- What it does: a glossy black face on the bow of a driverless vehicle, behind which camera, buttons and lamps look like one unit.
- It lies on a white ABS shell whose bow is a cylinder of radius 381.5 mm that leans back 2°.
- The cylinder ends at the shell's bevelled corners, at ±44° low down and ±43.2° at 137 mm above the floor. From there up, a flat facet that leans back 24° cuts into it on each side, as far as ±34.9° at 173 mm. These edges are rounded to 8 mm.
- Height free on the bow: from a bumper rail's top at 53 mm above the floor to the start of the shell's rounded upper edge at 176 mm.
- Fittings that pass through it, by angle from the middle and height: stop buttons with 16 mm threads at ±36° and 126 mm; lamps with 8 mm threads at ±41.6° and 130 mm; a camera 90 x 25 mm with round ends, in the middle at 100 mm.
- The buttons' nuts clamp through this piece and the shell together.
- No load but a hand on a button. Indoors.
- Quantity: 60 a year.

A black area on a white shell could be painted, but it would need masking on a curved part. A separate skin of gloss black ABS brings its finish with it.

It is 2 mm thick, laser cut flat with all its holes, then bent hot over a form to the bow's radius and glued on. The shell behind it takes the push on the buttons.

In the middle it runs from 70 to 176 mm in height. The upper edge ends where the shell starts to round over, so between the corners the glued face stays a plain cylinder. The lower edge stays at least 13 mm above the bumper rail.

It spans ±43°, which takes in the lamps at ±41.6°. The upper corners are cut off at a slant, 62 mm along and 41 mm down, because the shell's facets fall away there. With a span of ±44° and cuts of 52 and 38 mm, the edges there would stand 1 to 3 mm off the shell. The larger cuts still leave 2.4 mm beside each lamp's hole.

The round holes are 0.2 mm over the threads. The camera's slot is 92 x 27 mm, 1 mm clear all round.

The model, in CadQuery:

```python
"""Fascia. Drawn about the bow's own axis, set upright; z = 0 lies 38.3 mm above the floor at the middle of the bow."""

import math
import cadquery as cq


class HULL:
    corner = (267, 339)
    nose = 448
    z0 = 25
    draft = 2


class FASCIA:
    t = 2
    z0 = 70
    z1 = 176
    angle = 43  # angle and bevel keep it on the bow's cylinder, clear of the shell's facets
    bevel = (62, 41)


class STOP:
    angle = 36
    z = 126
    d = 16


class LAMP:
    angle = 41.6
    z = 130
    d = 8


class PORT:  # the camera
    w = 90
    h = 25
    z = 100
    play = 1


BOW_SAG = HULL.nose - HULL.corner[1]
BOW_R = (HULL.corner[0] ** 2 + BOW_SAG**2) / (2 * BOW_SAG)  # the bow is a cylinder that leans back by the draft
sin, cos, tan = (lambda a: math.sin(math.radians(a))), (lambda a: math.cos(math.radians(a))), (lambda a: math.tan(math.radians(a)))


def arc_strip(r, t, angle, z):
    """The edge of a rolled sheet that faces -y, with outer radius r."""
    x, y = sin(angle), -cos(angle)
    inner = r - t
    return (
        cq.Workplane("XY", origin=(0, 0, z))
        .moveTo(-r * x, r * y)
        .threePointArc((0, -r), (r * x, r * y))
        .lineTo(inner * x, inner * y)
        .threePointArc((0, -inner), (-inner * x, inner * y))
        .close()
    )


def bow_plane(angle, z, out=0):
    """On the shell's bow, facing out: x along it, y up."""
    r = BOW_R + out
    return cq.Plane(
        origin=(r * sin(angle), -r * cos(angle), z - HULL.z0 - r * cos(angle) * tan(HULL.draft)),
        xDir=(cos(angle), sin(angle), 0),
        normal=(sin(angle), -cos(angle), 0),
    )


def fascia_holes():
    """Angle on the bow, height and diameter."""
    return [(side * angle, z, d + 0.2) for side in (-1, 1) for angle, z, d in ((STOP.angle, STOP.z, STOP.d), (LAMP.angle, LAMP.z, LAMP.d))]


FASCIA_LIFT = BOW_R * tan(HULL.draft) + HULL.z0

f, lift = FASCIA, FASCIA_LIFT
fascia = arc_strip(BOW_R + f.t, f.t, f.angle, f.z0 - lift).extrude(f.z1 - f.z0)

for side in (-1, 1):
    end = bow_plane(side * (f.angle - 4), f.z1)
    x, y = BOW_R * tan(4), (BOW_R - BOW_R * cos(f.angle - 4)) * -tan(HULL.draft)
    cut = [(side * (x - 2 * f.bevel[0]), y + f.bevel[1]), (side * (x + f.bevel[0]), y - 2 * f.bevel[1]), (side * (x + f.bevel[0]), y + f.bevel[1])]
    fascia = fascia.cut(cq.Workplane(end).polyline(cut).close().extrude(15, both=True))

for angle, z, d in fascia_holes():
    fascia = fascia.cut(cq.Workplane(bow_plane(angle, z, f.t + 1)).circle(d / 2).extrude(-(f.t + 3)))

port = (
    cq.Workplane("XZ", origin=(0, -(BOW_R + 10), PORT.z - lift))
    .slot2D(PORT.w + 2 * PORT.play, PORT.h + 2 * PORT.play)
    .extrude(-30)
)
fascia = fascia.cut(port)

result = fascia
```
